- Joins a sheet-metal fan impeller to its motor and must run true at 20,000 rpm.
- Datum: the impeller disc's inlet-side face, at height 0. The disc is aluminium, 0.8 thick, with a 6.54 hole; its back is at +0.8.
- Motor shaft: 3.0 across, plain, no flat. It comes from the motor's boss at +4.0 and ends at -5.5. Its rear end can be supported during assembly.
- Air enters along the axis from the minus side through a 24 mm eye; stay under 14 across there.
- Torque: 15 mN m running, 30 mN m while speeding up.
- Damp air; never taken apart. 50,000 a year.

True running decides this part. Bore, shoulder and spigot are turned in one chucking, so the disc sits square to the shaft. Its 6.54 hole still lets it lie up to 0.02 off the axis, and at 20,000 rpm (2094 rad/s) that is 0.02 x 2094 = 42 mm/s of unbalance, where fans are usually held to 6.3. So the impeller is centred from the hub's bore while it is staked, and balanced once it is pressed on the motor's shaft.

The bore is 2.975 for a 3.0 shaft and is pressed on; a plain shaft offers nothing else to drive by. At 30 mN m the joint needs only 0.03 / 0.0015 = 20 N of friction, and it has about 6 mm of length to find it.

The disc lies against an 11 mm shoulder, on a 6.5 spigot. The spigot's end is staked over it to a head 8.5 across and 0.7 high, which ends 2.5 short of the motor's boss. This calls for C260: it spreads without cracking, where free-cutting brass might split.

Below the disc the hub is 5 long, just short of the shaft's end. At 11 across it covers about a fifth of the eye.

The part in FreeCAD (millimetres):

```python
"""Impeller hub. z = 0 at the shoulder under the disc; the spigot's end is staked over the disc."""

import FreeCAD as App
import Part
from FreeCAD import Vector

SPINDLE_D = 3
PRESS = 0.025
DISC_T = 0.8
HUB_D, HUB_H, HUB_SPIGOT_D, HUB_HEAD_D, HUB_HEAD_H = 11, 5, 6.5, 8.5, 0.7


def turned(*profile):
    """The outline (radius, height) revolved about Z."""
    points = [Vector(r, 0, z) for r, z in profile]
    face = Part.Face(Part.makePolygon(points + points[:1]))
    return face.revolve(Vector(0, 0, 0), Vector(0, 0, 1), 360)


staked = True

bore, spigot, head = (SPINDLE_D - PRESS) / 2, HUB_SPIGOT_D / 2, HUB_HEAD_D / 2
top = DISC_T + HUB_HEAD_H * (1 if staked else (head ** 2 - bore ** 2) / (spigot ** 2 - bore ** 2))
end = [(spigot, DISC_T), (head, DISC_T), (head, top)] if staked else [(spigot, top)]
hub = turned((bore, -HUB_H), (HUB_D / 2, -HUB_H), (HUB_D / 2, 0), (spigot, 0), *end, (bore + 0.3, top), (bore, top - 0.3))

result = hub
Part.show(result)
```
